Landing leg of a survey drone: it joins a swinging socket at the top to a skid fitting at the foot.

Distances are along the leg from its pivot, x outboard, y aft.

- Socket: bore 28.05 mm, mouth at 94 mm, seat at 62 mm. A 4 mm bolt crosses in y at 80 mm.
- Skid fitting: bore 28.4 mm, seat at 293.9 mm. A 4 mm bolt crosses in x at 281.9 mm.
- Plugs made to suit the leg's bore take the bolts' squeeze.
- A hard, drifting landing gives 21 N m at the socket's mouth.
- The leg is lifted by a small servo in flight, so its mass counts.
- Wet grass; 200 a year at a low price.

The two seats fix the length: 293.9 − 62 = 231.9 mm. The socket's bore fixes the outside at 28 mm. It leaves only 0.05 mm of play, and tube as rolled varies by more, so the tube is bought ground and varnished, 28 mm +0/−0.1 over the varnish. What remains is the wall and the material.

A servo has to lift it, so the wall is thin, 1 mm. The section modulus is then about 550 mm³, and 21 N m at the socket's mouth gives 38 MPa. Phenolic laminate tube should carry that, costs little and doesn't corrode in wet grass. It does soak up water where it is cut or ground, and is weaker wet, so the varnish covers its outside and the cut edges are sealed. The margin is modest, so a landing test with a soaked leg has to confirm it.

The work is two saw cuts and two cross holes of 4.1 mm, drilled in a jig, then a wipe of thin epoxy on the ends and in the holes. One hole is 12 mm from the lower end and runs in x. The other is 18 mm from the upper end and runs in y. The jig matters, because the angle between the holes sets the skid's direction.

The model, in CadQuery:

```python
"""Leg. The origin is the middle of its lower end, and z runs up the leg toward the pivot."""

from math import cos, radians
import cadquery as cq

LEG_Z = 309
LEG_SPLAY = 19
KNUCKLE_L = 58
CUP_FLOOR = 4
CUP_BOLT_AT = 22
BOLT_HOLE = 4.1
LEG_D = 28
TUBE_WALL = 1
FOOT_D = 32
LEG_REACH = (LEG_Z - FOOT_D / 2) / cos(radians(LEG_SPLAY))
TEE_SEAT = 16
TEE_BOLT_Z = 28
LEG_L = LEG_REACH - TEE_SEAT - KNUCKLE_L - CUP_FLOOR


def tube(d, wall, length):
    return cq.Workplane("XY").circle(d / 2).circle(d / 2 - wall).extrude(length)


def bolt_hole(plane, z):
    return (
        cq.Workplane(plane, origin=(0, 0, z))
        .circle(BOLT_HOLE / 2)
        .extrude(LEG_D, both=True)
    )


LEG_BOLTS = (TEE_BOLT_Z - TEE_SEAT, LEG_L - CUP_BOLT_AT + CUP_FLOOR)

leg = (
    tube(LEG_D, TUBE_WALL, LEG_L)
    .cut(bolt_hole("YZ", LEG_BOLTS[0]))
    .cut(bolt_hole("XZ", LEG_BOLTS[1]))
)

result = leg
```
